Please draw the piece that closes the front of a hollow thrust rod and carries the tool plate.

The rod is 19.95 mm outside, tapped M16 x 1 to a depth of 12 mm. Inside it, the drive screw's tip comes within 14 mm of the rod's front end. The plate has a round seat, 20.6 mm wide and 1 mm deep, and is held by one central M6 screw that enters your piece by 9.5 mm. With the rod fully back, a fixed block stands 1 mm ahead of the rod's front end; keep the plate at least 7 mm clear of it.

The joint to the rod is tightened to 20 N m. The fitter must be able to hold your piece with an ordinary spanner while the plate is on. A jam pushes or pulls with 2,300 N. The place is exposed to workshop air and to hands. 500 a year.

It stays in the open and has spanner flats that would chip a plating, so I use 303 stainless, turned from both ends, milled and passivated.

The head has the rod's diameter and is 10 mm long. With 1 mm sunk in the plate, the plate stands 9 mm ahead of the rod, 8 mm clear of the block. Flats 17 mm across run over the front 8.5 mm, and 7.5 mm of that stays in view for an ordinary spanner.

The M16 x 1 stud is 10 mm long, so it ends 4 mm short of the screw's tip. The M6 thread is 12 mm deep and runs down into the stud. At the thread relief, the ring between 14.6 and 6 mm has 139 mm², so a jam gives 2,300/139 = 17 MPa; tightening, with about 7.4 kN, gives 53 MPa.

The model, in FreeCAD:

```python
"""Rod end."""

import math
import FreeCAD as App
import Part
from FreeCAD import Vector

LEAD_IN = 0.5  # chamfer on the head's front rim
DRILL_ANGLE = 140
PITCH = {3: 0.5, 4: 0.7, 5: 0.8, 6: 1}  # ISO coarse threads
RELIEF_W, RELIEF_DEPTH = 1.5, 0.7  # run-out groove of a fine thread
ROD_D = 20
ROD_PLAY = 0.05
END_THREAD = 16
END_THREAD_L = 10
END_L, END_AF = 10, 17
END_FLAT_L = 8.5  # an ordinary spanner goes on with the plate in place
ROD_TAP = 12  # depth of the M6 thread
PLATE_SCREW = 6


def drill_point(d):
    return d / 2 / math.tan(math.radians(DRILL_ANGLE / 2))


def tap_drill_depth(d, depth):
    return depth + 2 * PITCH[d]


def blind_hole(d, depth, drill, drilled):
    """A tapped or reamed hole down from z = 0, with the rest of its drilled hole and the drill's point."""
    point = drill_point(drill)
    hole = Part.makeCylinder(d / 2, depth, Vector(0, 0, -depth))
    bore = Part.makeCylinder(drill / 2, drilled, Vector(0, 0, -drilled))
    tip = Part.makeCone(0, drill / 2, point, Vector(0, 0, -drilled - point))
    return hole.multiFuse([bore, tip]).removeSplitter()


def tapped_hole(d, depth):
    return blind_hole(d, depth, d - PITCH[d], tap_drill_depth(d, depth))


def rims(part, d, *levels):
    """The circular edges of that diameter at those heights."""
    return [e for e in part.Edges if isinstance(e.Curve, Part.Circle) and abs(2 * e.Curve.Radius - d) < 1e-3 and any(abs(e.CenterOfMass.z - z) < 1e-3 for z in levels)]


def spanner_flats(across, z, length):
    """What is milled from a round piece to leave two flats from that height up."""
    return [Part.makeBox(across, across, length, Vector(-across / 2, side * across - across / 2, z)) for side in (-1, 1)]


d = ROD_D - ROD_PLAY
head = Part.makeCylinder(d / 2, END_L)
relief = Part.makeCylinder(END_THREAD / 2 - RELIEF_DEPTH, RELIEF_W, Vector(0, 0, -RELIEF_W))
thread = Part.makeCylinder(END_THREAD / 2, END_THREAD_L - RELIEF_W, Vector(0, 0, -END_THREAD_L))
end = head.multiFuse([relief, thread]).removeSplitter()
end = end.makeChamfer(RELIEF_DEPTH, rims(end, END_THREAD, -END_THREAD_L))
end = end.makeChamfer(LEAD_IN, rims(end, d, END_L))
for waste in spanner_flats(END_AF, END_L - END_FLAT_L, END_FLAT_L):
    end = end.cut(waste)
end = end.cut(tapped_hole(PLATE_SCREW, ROD_TAP).translated(Vector(0, 0, END_L)))

result = end.removeSplitter()
Part.show(result)
```
